Technicians work on the roof of a simulator cabin, behind a guard rail. You are designing its upright.

Zero is the top of the foot plate. From there an aluminium socket with a 43 mm bore rises 120 mm round the post, with M8 set screws at 45 and 100 mm. The rail's centre is at 1,069 mm. Its clamp takes a 42.4 mm tube from below, up to a stop 24 mm under that centre. Some posts also have aluminium bars joined to them for good, none lower than 500 mm.

The rule is 890 N, level, at the rail, on one post alone. The roof is light sheet on purlins and moves with the cabin, so keep weight down. It is indoors. With 204 needed each year, make it simple.

The clamp and the socket both want a 42.4 mm tube, and its length follows: 1,069 − 24 = 1,045 mm. What remains is wall and material.

The post bends most at the socket's mouth, 949 mm below the load. With a 5 mm wall the section modulus is 4,932 mm³, and the stress 890 × 949 / 4,932 = 171 N/mm². A 3 mm wall would see 247 N/mm², about the yield of 6061-T6.

That strength holds only while the alloy keeps its temper, so nothing is welded near the foot. The set screws hold the post in its socket. The bars higher up may be welded on: at 500 mm the stress is down to 890 × 569 / 4,932 = 103 N/mm², which the softened metal still bears.

Steel would also do, at nearly three times the weight for the same tube. The post is sawn square at both ends, with no holes, and painted.

CAD program (build123d, mm):

```python
"""Roof rail post."""

import math
from collections import namedtuple
from build123d import *

CHEEK_H = 131
GROUND = 0.5
BEAM_H = 250
BEAM_OUT = 1640
BEAM_W = 400
BEAM_L = 3900
SITE_GAP = 5
BEAM_IN = BEAM_OUT - SITE_GAP - BEAM_W
FOOT_REACH = 220
TOE_REACH = 440
FOOT_RISE = 270
COVER_OUT = 1310
COVER_R = 1680
BEARER, SEAM_BEARER_W, SEAM_START, COVER_LIP = (30, 50, 3), 70, 320, 25  # a frame carries every edge of the covers, which are stood on
EDGE_N = COVER_OUT - COVER_LIP
CORNER_N = COVER_R - COVER_LIP
CROSS_BEARERS = {"Inner bearer": 400, "Middle bearer": 800}  # the accumulators lift out beside them
STAND_W = 900
STAND_H = 3000  # it gives the loops slack for every pose
TOP_PAD_T = 40 - 2 * GROUND
FOOT_T = 30
FRAME_Z = CHEEK_H + TOP_PAD_T + FOOT_T
SILL, SILL_Y, SILL_X, SILL_CAP = 200, 1750, (-1850, 2150), 10
DECK_Z, DECK_T, JOIST, CHORD_H = 1050, 4, 100, 150
JOIST_Z = DECK_Z - DECK_T - JOIST
CHORD_Z, SILL_TOP = JOIST_Z - CHORD_H, FRAME_Z + SILL
BAY = 750
STATIONS = [-3250 + BAY * k for k in range(9)]  # joists and posts
CROSS_BEAMS = (-1750, -1000, 2000)
BRACE_LEAN = 50
STRUT_RISE = 36
DIAGONAL_SKEW = 25
NOSE_BEARERS = {"Nose bearer": (400, 700), "Short nose bearer": (1050, 520)}  # y and length
SKIN = 4
HALF_W = 3000
NOSE_X = -1065
WALL_X = (-260, 140, 2130, 2480)  # edges of the side wall's panels
CHIN_Z = 277
BELLY_T = 3
KEEL_NOSE = (-2340, -1900)
BAND_TOP = 1720
HOOP_T = 20
CROWN_R = 1490
ROOF_Z = 3300
ROOF_BEAM = (100, 150)
SOLE = (80, 12)
ROOM_X = (-466, 865)
DOOR = (800, 2000)
PURLIN, PURLIN_Y, SEAM_Y = (100, 50), (0, 520, 1000), CROWN_R + SKIN / 2  # the roof is walked on
PURLIN_Z, BACK_X = ROOF_Z - PURLIN[1], WALL_X[3] - SKIN
RUNG_W = 400
STILE = (25, 60)
RAIL_D = 42.4
RAIL_Y = 2480
RAIL_Z = 4385
RAIL_X = (-220, 2000)
RAIL_RETURN = 530
BALCONY_X = 2960
POST_WALL = 5
RAIL_FOOT = (160, 100, 12)
CAGE_X = BALCONY_X + 63
CAGE_POST = 40
CAGE_BAR = 30
CAGE_Y = [y + (RAIL_D + CAGE_BAR) / 2 for y in (PURLIN_Y[1], SEAM_Y)]
RACK_RAIL = (60, 15)
UP = (Align.CENTER, Align.CENTER, Align.MIN)


def sin(angle):
    return math.sin(math.radians(angle))


def cos(angle):
    return math.cos(math.radians(angle))


def tan(angle):
    return math.tan(math.radians(angle))


def leg_of(radius, other):
    return math.sqrt(radius**2 - other**2)


def in_corner(n, u, hand=1):
    """A point of a side, as its corner sees it."""
    return n * cos(60) + u * sin(60), hand * (n * sin(60) - u * cos(60))


def joist_half(x):
    return round(leg_of(HALF_W - 40, max(NOSE_X - x + JOIST / 2, 0)) - 150 * (x > WALL_X[3]), -1)


RAILS = {"Balcony rail": 1960, "Corner rail": 510}  # hoops of tube, between their legs
Member = namedtuple("Member", "w h wall length start end", defaults=(0, 0))
FOOT_LEAN, TOE_LEAN = (math.degrees(math.atan2(reach, FOOT_RISE)) for reach in (FOOT_REACH, TOE_REACH))
EDGE_U = (CORNER_N - EDGE_N * cos(60)) / sin(60)
MEMBERS = {
    "Base beam": Member(BEAM_W, BEAM_H, 8, BEAM_L),
    "Beam lug": Member(60, 40, 0, BEAM_W - 40),
    "Foot flange": Member(15, 140, 0, math.hypot(FOOT_REACH, FOOT_RISE), -FOOT_LEAN, 90 - FOOT_LEAN),
    "Toe flange": Member(15, 160, 0, math.hypot(TOE_REACH, FOOT_RISE), -TOE_LEAN, 90 - TOE_LEAN),
    "Spoke": Member(200, 80, 8, BEAM_IN - 80),
    "Edge bearer": Member(*BEARER, 2 * EDGE_U, -30, 30),
    "Corner bearer": Member(*BEARER, 2 * in_corner(EDGE_N, EDGE_U)[1], -30, 30),
    "Seam bearer": Member(SEAM_BEARER_W, *BEARER[1:], CORNER_N - BEARER[0] / 2 - SEAM_START),
    **{name: Member(*BEARER, 2 * n * tan(60) - SEAM_BEARER_W / cos(60), -60, 60) for name, n in CROSS_BEARERS.items()},
    "Shield stay": Member(35, 15, 0, 350),
    "Stand post": Member(120, 120, 5, STAND_H),
    "Stand rung": Member(50, 50, 4, STAND_W - 120),
    "Sill": Member(SILL, SILL, 8, SILL_X[1] - SILL_X[0]),
    "Cross beam": Member(SILL, SILL, 8, 2 * SILL_Y - SILL),
    "Diagonal": Member(SILL, SILL, 8, (CROSS_BEAMS[2] - CROSS_BEAMS[1] - SILL) / cos(DIAGONAL_SKEW), DIAGONAL_SKEW, DIAGONAL_SKEW),
    "Nose beam": Member(JOIST, SILL_TOP - CHIN_Z - BELLY_T, 8, SILL_X[0] - SILL_CAP - STATIONS[0] + 60),
    "Chord": Member(JOIST, CHORD_H, 8, STATIONS[-1] - STATIONS[0]),
    "Frame post": Member(80, 80, 6, CHORD_Z - SILL_TOP),
    "Brace": Member(80, 80, 5, (CHORD_Z - SILL_TOP) / cos(BRACE_LEAN), BRACE_LEAN, BRACE_LEAN),
    "Outrigger": Member(80, 80, 5, (JOIST_Z - FRAME_Z - SILL / 2) / sin(STRUT_RISE), STRUT_RISE, STRUT_RISE - 90),
    **{name: Member(JOIST, JOIST, 5, 2 * joist_half(STATIONS[k])) for name, k in (("Nose joist", 0), ("Chin joist", 1), ("Front joist", 2), ("Joist", 3), ("Tail joist", 8))},
    "Keel rail": Member(60, 40, 4, CROSS_BEAMS[2] - CROSS_BEAMS[0] + 160),
    "Band post": Member(60, 60, 4, BAND_TOP - DECK_Z - 2 * HOOP_T),
    "Wall sole": Member(*SOLE, 0, WALL_X[3] - WALL_X[0] - 2 * SKIN),
    "Room sole": Member(*SOLE, 0, ROOM_X[1] - WALL_X[0] - 60),
    "Roof beam": Member(*ROOF_BEAM, 5, 2 * (RAIL_Y + 50)),
    "Gantry beam": Member(*ROOF_BEAM, 5, 2 * CROWN_R),
    "Sleeper": Member(JOIST, JOIST, 8, 1800),
    "Cross brace": Member(80, 80, 5, (JOIST_Z - SILL_TOP) / cos(BRACE_LEAN), BRACE_LEAN, BRACE_LEAN),
    "Balcony bearer": Member(JOIST, JOIST, 5, BALCONY_X + 40 - STATIONS[-1] - JOIST / 2),
    "Rack rail": Member(*RACK_RAIL, 0, WALL_X[3] - WALL_X[0] - 20),
    "Room post": Member(60, 60, 4, ROOF_Z - DECK_Z - SOLE[1]),
    **{name: Member(60, JOIST, 4, length) for name, (_, length) in NOSE_BEARERS.items()},
    "Chin bearer": Member(50, 50, 4, 2 * SILL_Y - JOIST),
    "Belly bearer": Member(70, 50, 4, CROSS_BEAMS[2] - CROSS_BEAMS[1] - SILL),
    "Keel nose": Member(60, 40, 4, KEEL_NOSE[1] - KEEL_NOSE[0]),
    **{name: Member(*PURLIN, 3, BACK_X - x) for name, x in (("Inner purlin", ROOM_X[0] + SKIN), ("Seam purlin", ROOM_X[1]), ("Outer purlin", WALL_X[0] + SKIN))},
    "Hood beam": Member(*PURLIN[::-1], 3, 2 * CROWN_R),
    "Back sole": Member(*SOLE, 0, 2 * SEAM_Y + 100),
    "Back post": Member(60, 60, 4, PURLIN_Z - DECK_Z - SOLE[1]),
    "Door lintel": Member(60, 60, 4, 2 * PURLIN_Y[1] - 60),
    "Door rib": Member(40, 30, 3, DOOR[1] - 200),
    "Ladder foot": Member(*SOLE, 0, RUNG_W + 2 * STILE[0]),
    "Ladder stile": Member(*STILE, 3, RAIL_Z - DECK_Z - SOLE[1]),
    "Ladder rung": Member(30, 30, 3, RUNG_W),
    "Ladder stay": Member(30, 30, 3, (RUNG_W + STILE[0]) / cos(45), 45, 45),
    "Cage sole": Member(*SOLE, 0, CAGE_Y[1] - CAGE_Y[0] + SOLE[0]),
    "Cage post": Member(CAGE_POST, CAGE_POST, 3, RAIL_Z - DECK_Z - SOLE[1]),
    "Cage rail": Member(CAGE_BAR, CAGE_BAR, 3, CAGE_Y[1] - CAGE_Y[0] - CAGE_POST),
    "Cage tie": Member(CAGE_BAR, CAGE_BAR, 3, CAGE_X - CAGE_POST / 2 - WALL_X[3]),
    "Landing rail": Member(CAGE_BAR, CAGE_BAR, 3, CAGE_X - CAGE_POST / 2 - RAIL_X[1] + 15),
    "Left knee rail": Member(25, 50, 3, RAIL_Y + PURLIN_Y[2]),
    "Right knee rail": Member(25, 50, 3, RAIL_Y - SEAM_Y),
    **{name.replace("rail", "board"): Member(20, 100, 2, length) for name, length in RAILS.items()},
}
CLAMP_SEAT = 24  # from a tube clamp's centre to the floor of its socket
RAIL_TUBES = {"Roof rail": RAIL_X[1] - RAIL_X[0] - 2 * CLAMP_SEAT, "Roof rail end": RAIL_RETURN - 2 * CLAMP_SEAT, "Roof rail post": RAIL_Z - ROOF_Z - SKIN - RAIL_FOOT[2] - CLAMP_SEAT,
              **{f"{side} back rail": MEMBERS[f"{side} knee rail"].length - 2 * CLAMP_SEAT for side in ("Left", "Right")}}
piece = "Roof rail post"
wall = POST_WALL

with BuildPart() as part:
    Cylinder(RAIL_D / 2, RAIL_TUBES[piece], align=UP)
    Hole(RAIL_D / 2 - wall)

result = part.part
```
